At each corner of a crate gripper a leg ends well above the crate. This part carries a locating nose from the leg down to the crate's rim.

Datum: the rim's height, with z upward, and the leg's inner face.
- Leg: 60 mm wide, 40 mm thick, lower end at z = 141. It has M8 clearance holes at z = 173 and 213, each 15 mm to both sides of the middle. Screws come from outside.
- Nose: its back lies in the plane of the leg's inner face. It has two M8 threads at z = 10, 15 mm to both sides of the middle.
- Only the nose may go below the rim.
- Up to 40 mm is free on the inner side.
- Side load at the nose: 490 N, at z = −13.

4,000 a year, in a washed-down warehouse.

Leg and nose share one plane, so a straight flat bar joins them. I saw it from 6061-T6, 50 × 20 mm and 230 mm long, then drill and tumble it. At that length it still fits a small tumbler.

It reaches from the rim to z = 230, so 89 mm lie against the leg. Both rows of leg screws fall within that overlap.

Below the leg the bar is a cantilever of 154 mm. The side load bends it with 75 N m. That is 23 MPa in a 50 × 20 section, and the nose gives way by about 0.26 mm.

The four upper holes are tapped M8 right through, so the leg's screws need no nuts on the inner side. The two lower holes are plain, 9 mm, because the nose has its own threads.

CAD program (CadQuery, mm):

```python
"""Crate guide. Here y points up, with the crate's rim at y = -475; z points outward, with the leg's inner face at z = 20."""

import cadquery as cq

CLEAR = {3: 3.4, 4: 4.5, 5: 5.5, 6: 6.6, 8: 9, 10: 11, 12: 13.5, 16: 17.5, 24: 26}
GUIDE_H = 230
GUIDE_END = -475
NOSE_HEAD = 20

NUT_PITCH = 30
RIM_Z = GUIDE_END
GUIDE_SCREW_HEIGHTS, GUIDE_W, GUIDE_T = (-262, -302), 50, 20
PAIR = [s * NUT_PITCH / 2 for s in (1, -1)]
NOSE_SCREWS = [(x, RIM_Z + NOSE_HEAD / 2) for x in PAIR]
LEG_SCREWS = [(x, y) for y in GUIDE_SCREW_HEIGHTS for x in PAIR]

result = (
    cq.Workplane("XY", origin=(0, GUIDE_END, 0))
    .box(GUIDE_W, GUIDE_H, GUIDE_T, centered=(True, False, False))
    .faces(">Z")
    .workplane(origin=(0, 0, GUIDE_T))
    # leg screws
    .pushPoints(LEG_SCREWS)
    .hole(8)
    # nose screws
    .pushPoints(NOSE_SCREWS)
    .hole(CLEAR[8])
)
```
